- Closes the electronics pocket of a drone's motor pod and lies between pod and motor.
- Datum: motor axis, on the pod's top face; x outboard.
- Pod: top face from x = -90 to 40, 48 mm wide. Four lugs, 11 mm wide at x = ±19, reach out to y = ±38.4. M3 threads at (-86, ±18).
- Motor: four feet on a 76 mm circle, at 60, 120, 240 and 300 degrees, held by M4 screws from below. A 32 mm pilot, 1.2 mm high, centres it.
- Motor wires pass at x = 29 in a grommet for a 12 mm hole.
- The controller's top is 1 mm below the datum.
- 160 N of thrust and 6 N m of torque pass between motor and pod here.
- Spray must stay out.
- 1,200 a year.

Everything here is a flat outline with holes, so the lid is laser-cut from aluminium sheet, deburred and clear anodised.

I choose 1.5 mm. The motor's 1.2 mm pilot then ends inside the lid and can't touch the controller. The central hole is 32.2 mm, 0.1 mm clear all round, so the lid places the motor.

The outline follows the pod's top, lugs included. The motor's feet therefore clamp the lid flat against solid metal through four 4.5 mm holes, and thrust and torque go through the screwed joints without bending the sheet. Two 3.4 mm holes hold the inboard end, which the motor doesn't reach. The lid lies on sealant against the spray. That alone leaves two ways in: the 0.1 mm gap round the pilot, which opens over the controller, and the gaps between the wires in the grommet. Both must be filled with the same sealant when the motor is fitted.

The 12 mm wire hole leaves almost 7 mm of metal to the central hole and 5 mm to the outboard edge.

CAD program (CadQuery, mm):

```python
"""Pod lid."""

import math
import cadquery as cq

CLEAR = {3: 3.4, 4: 4.5, 5: 5.5, 6: 6.6}
POD_IN = -90
POD_OUT = 40
DECK_W = 48
DECK_LUG_W = 11
ESC_END_WALL = 8
LID_T, LID_SCREWS = 1.5, [(POD_IN + ESC_END_WALL / 2, y) for y in (-18, 18)]
PHASE_X, PHASE_HOLE = 29, 12
BASE_PCD = 76
BASE_PILOT = 32
FOOT_ANGLES = (60, 120, 240, 300)


def sin(degrees):
    return math.sin(math.radians(degrees))


def cos(degrees):
    return math.cos(math.radians(degrees))


def polar(angle, radius, across=0):
    return radius * cos(angle) - across * sin(angle), radius * sin(angle) + across * cos(angle)


def on_circle(diameter, angles):
    return [polar(angle, diameter / 2) for angle in angles]


BASE_SCREWS = on_circle(BASE_PCD, FOOT_ANGLES)


def deck(thickness):
    lugs = (
        cq.Workplane("XY")
        .pushPoints([(x, 0) for x, y in BASE_SCREWS[:2]])
        .slot2D(2 * BASE_SCREWS[0][1] + DECK_LUG_W, DECK_LUG_W, 90)
        .extrude(thickness)
    )
    return (
        cq.Workplane("XY")
        .center((POD_IN + POD_OUT) / 2, 0)
        .rect(POD_OUT - POD_IN, DECK_W)
        .extrude(thickness)
        .union(lugs)
        .edges("|Z")
        .edges(cq.selectors.BoxSelector(
            (POD_IN + 1, -DECK_W / 2 - 1, -1),
            (POD_OUT - 1, DECK_W / 2 + 1, thickness + 1),
        ))
        .fillet(5.5)
    )


lid = (
    deck(LID_T)
    .faces(">Z")
    .workplane(origin=(0, 0, LID_T))
    .pushPoints([(0, 0)])
    .hole(BASE_PILOT + 0.2)
    .pushPoints([(PHASE_X, 0)])
    .hole(PHASE_HOLE)
    .pushPoints(BASE_SCREWS)
    .hole(CLEAR[4])
    .pushPoints(LID_SCREWS)
    .hole(CLEAR[3])
)

result = lid
```
